Hoses are aimed at the ends of our drum every night, and the lip seals there need a shield. It stands still on the 25 mm shaft while the drum's flange turns round it at 31 rpm.

Take the end of the seal's race on the shaft as zero; the shield sits against it. The flange has a recess 56 mm across, with its floor 2 mm and its mouth 6 mm outward. Below that floor is the seal's 47 mm seat, with the seal's face 1 mm inside zero. At the drum's other end the flange lies 0.5 mm further in. The bracket leaves about 20 mm outward.

An O-ring 25 × 1.5 goes between shield and shaft. On the way in it must clear a square shaft end whose corners measure 24.2 mm across; from there a 15° lead-in rises to the 25 mm shaft. The workshop has to get the shield off from outside, without taking the drum apart. No coating, please. 2,000 a year.

Water from a hose should meet several turns before it reaches the lip, and the shield must still come off by hand. It is turned from 304 bar, which needs no coating.

The rim is 54 mm across and 4 mm thick, with 1 mm of gap in the flange's recess. A 46 mm step, 3 mm long, reaches into the seal's seat with 0.5 mm round it. Water has to go in, across and in again, and nothing rubs.

The 25.08 mm bore slides on the shaft. Its inner groove is 27.4 mm in diameter, so the 1.5 mm cord is squeezed to 1.2 mm; this seals the bore and holds the disc. Before it reaches the shaft, the cord's inside measures 27.4 - 3 = 24.4 mm and passes the 24.2 mm corners.

A groove round the rim, 1.6 mm wide and 2 mm deep, lets water drip off. A thin hook put through the gap grips the same groove to pull the disc off.

CAD program (FreeCAD, mm):

```python
"""Labyrinth disc. Its outer face is at z = 0 and z runs inward; the race's end is at z = 7.

DISC_Z and DISC_FACE are counted outward from a point 2 mm inside the race's end.
"""

import FreeCAD as App
import Part
from FreeCAD import Vector

SLIP = 0.04
EDGE = 0.3
RECESS_D = 56
DISC_D, DISC_FACE = 54, 9
DISC_Z, DISC_STEP_D, DISC_STEP_L, DRIP_D, DRIP_W, DRIP_Z = 2, 46, 3, 50, 1.6, 2.4  # the step enters the seal's seat; a hook takes the drip groove
DISC_GROOVE_D = 27.4
DISC_GROOVE_W = 2
SHAFT_D = 25
DISC_T = DISC_FACE - DISC_Z

DISC_R, STEP_R, BORE_R = DISC_D / 2, DISC_STEP_D / 2, SHAFT_D / 2 + SLIP
STEP_Z = DISC_T - DISC_STEP_L

# outlines as (radius, z) points
DISC_OUT = [
    (DISC_R - EDGE, 0),
    (DISC_R, EDGE),
    (DISC_R, STEP_Z - EDGE),
    (DISC_R - EDGE, STEP_Z),
    (STEP_R, STEP_Z),
    (STEP_R, DISC_T - EDGE),
    (STEP_R - EDGE, DISC_T),
]
DISC_IN = [
    (BORE_R + EDGE, 0),
    (BORE_R, EDGE),
    (BORE_R, DISC_T - EDGE),
    (BORE_R + EDGE, DISC_T),
]


def turned(outside, inside):
    """Revolves the section between two outlines."""
    points = [Vector(r, 0, z) for r, z in outside + inside[::-1]]
    section = Part.Face(Part.makePolygon(points + points[:1]))
    return section.revolve(Vector(0, 0, 0), Vector(0, 0, 1), 360)


def ring(bore, d, z, length):
    return turned([(d / 2, z), (d / 2, z + length)], [(bore / 2, z), (bore / 2, z + length)])


def groove(inner_d, outer_d, middle, width):
    return ring(inner_d, outer_d, middle - width / 2, width)


disc = turned(DISC_OUT, DISC_IN)
disc = disc.cut(groove(DRIP_D, RECESS_D, DRIP_Z, DRIP_W))
disc = disc.cut(groove(SHAFT_D, DISC_GROOVE_D, DISC_T / 2, DISC_GROOVE_W))

result = disc
Part.show(result)
```
